A racing quadcopter carries each motor on its own replaceable arm. Seen from below, x runs from the craft's centre to the motor, in mm.

- The root is gripped between two plates, out to x = 32 below and x = 30 above, by M3 screws at (10, 0) and (21.5, 1.3).
- Four roots share the centre. This one has the sector from -41.5 to +48.5 degrees.
- A 5 mm pillar stands at (25.3, 9.6).
- The motor's axis is at x = 109. It is 27.9 across, with M3 threads at 45 degrees to the arm, one pair on a 16 circle and one on a 19 circle. It should fit either way round.
- A 3.8 mm screw head projects 1.5 below the motor's face and must be reachable.
- Lift is 10.5 N. Crashes are frequent, and the motor should not take the first blow.
- It must be light and must not splinter.
- 4,000 a year of this hand.

Crashes set the strength here, not lift. I mill the arm from 5 mm 7075-T6, which bends rather than splinters.

The root is a wedge that fills its sector with 0.1 mm of clearance on each flank. The arm tapers from 12.6 mm toward 10.4 mm at the neck, because the bending moment falls toward the motor. It clears the pillar by 1.1 mm.

A channel from below starts at x = 32, where the grip ends, and leaves a 1.2 mm skin on top. Its flanges thin from 3.3 to 1.5 mm. With the pockets between the motor screws it saves about 5.5 g. Just past the grip the section modulus is about 31 mm³, so 10.5 N gives 10.5 x 74 / 31 = 25 MPa, and yield comes near 210 N.

Radial slots accept either screw circle. A 7 mm hole gives access to the central screw. The tip reaches 20 mm past the motor's axis, 6 mm beyond its rim, so an end-on blow lands on the arm before the motor.

CAD program (build123d, mm):

```python
"""Arm. Front left and rear right, lying underside up."""

import math
from build123d import *

M3_HOLE = 3.2
WHEELBASE = 218
ARM_ANGLE = 41.5  # from the cross axis
MOTOR_R = WHEELBASE / 2
ARM_T = 5
STACK = 30.5  # the standard board pattern, M3
ROOT_SCREW_R = 10
WINDOW_R = 1  # default corner radius; both outlines here set their own
ARM_ROOT_W, ARM_NECK_W = 12.6, 10.4
ARM_ROOT_GAP, ARM_ROOT_START, ARM_ROOT_R = 0.1, 3, 1  # the four roots meet as wedges
PAD_D, BUMPER_D, BUMPER_REACH = 25.4, 10, 20
NECK_R, BUMPER_R = 14, 5
SHAFT_RELIEF = 7
MOUNT_NEAR, MOUNT_FAR = 16, 19  # the standard motor cross, M3
MOUNT_ANGLE = 45
ARM_FLOOR, ARM_WALL, ARM_POCKET_R = 1.2, 1.5, 2.2
CHANNEL = ((32, 3.3), (95, ARM_WALL))  # along, width of each flange


def polar(r, angle):
    return r * math.cos(math.radians(angle)), r * math.sin(math.radians(angle))


def rounded(corners, radius=WINDOW_R):
    """A face through the corners (x, y) or (x, y, radius)."""
    with BuildSketch() as shape:
        with BuildLine():
            FilletPolyline([c[:2] for c in corners], radius=[c[2] if len(c) > 2 else radius for c in corners], close=True)
        make_face()
    return shape.sketch


def arm_width(along):
    return ARM_ROOT_W + (ARM_NECK_W - ARM_ROOT_W) * along / (MOTOR_R - PAD_D / 2)


# the root's flanks lie along the craft's two centre planes
def flank(along, angle):
    return along, (along * math.sin(math.radians(angle)) - math.copysign(ARM_ROOT_GAP, angle)) / math.cos(math.radians(angle))

def shoulder(angle):
    along = (ARM_ROOT_W / 2 * math.cos(math.radians(angle)) + ARM_ROOT_GAP) / abs(math.sin(math.radians(angle)))
    return along, math.copysign(arm_width(along) / 2, angle)

left, right = 90 - ARM_ANGLE, -ARM_ANGLE
end = arm_width(MOTOR_R) / 2
bumper = MOTOR_R + BUMPER_REACH - BUMPER_D / 2
edge = [(along, arm_width(along) / 2 - flange) for along, flange in CHANNEL]
channel = rounded([(x, -y) for x, y in edge] + edge[::-1], ARM_POCKET_R)
with BuildPart() as arm:
    with BuildSketch() as outline:
        add(rounded([flank(ARM_ROOT_START, right), shoulder(right), (MOTOR_R, -end), (MOTOR_R, end), shoulder(left), flank(ARM_ROOT_START, left)], ARM_ROOT_R))
        with Locations((MOTOR_R, 0)):
            Circle(PAD_D / 2)
        with Locations((bumper, 0)):
            Circle(BUMPER_D / 2)
        corners = [v for v in outline.vertices() if abs(math.hypot(v.X - MOTOR_R, v.Y) - PAD_D / 2) < 0.01 and abs(v.Y) > 1]
        fillet([v for v in corners if v.X < MOTOR_R], NECK_R)
        fillet([v for v in outline.vertices() if any((v - c).center().length < 0.01 for c in corners)], BUMPER_R)
        with Locations((ROOT_SCREW_R, 0), polar(STACK / math.sqrt(2), 45 - ARM_ANGLE)):
            Circle(M3_HOLE / 2, mode=Mode.SUBTRACT)
        with Locations((MOTOR_R, 0)):
            Circle(SHAFT_RELIEF / 2, mode=Mode.SUBTRACT)
            with PolarLocations((MOUNT_NEAR + MOUNT_FAR) / 4, 4, MOUNT_ANGLE):  # slots, so that the motor fits either way round
                SlotCenterToCenter((MOUNT_FAR - MOUNT_NEAR) / 2, M3_HOLE, mode=Mode.SUBTRACT)
    extrude(amount=ARM_T)
    with BuildSketch(Plane.XY.offset(ARM_FLOOR)):
        add(channel)
        for angle, reach in zip(range(0, 360, 90), (BUMPER_REACH, *[PAD_D / 2] * 3)):  # between the motor screws
            start, stop = SHAFT_RELIEF / 2 + ARM_WALL, reach - ARM_WALL
            with Locations(Pos(MOTOR_R, 0) * Pos(*polar((start + stop) / 2, angle))):
                SlotOverall(stop - start, 2 * ARM_POCKET_R, rotation=angle)
    extrude(amount=ARM_T, mode=Mode.SUBTRACT)

result = arm.part
```
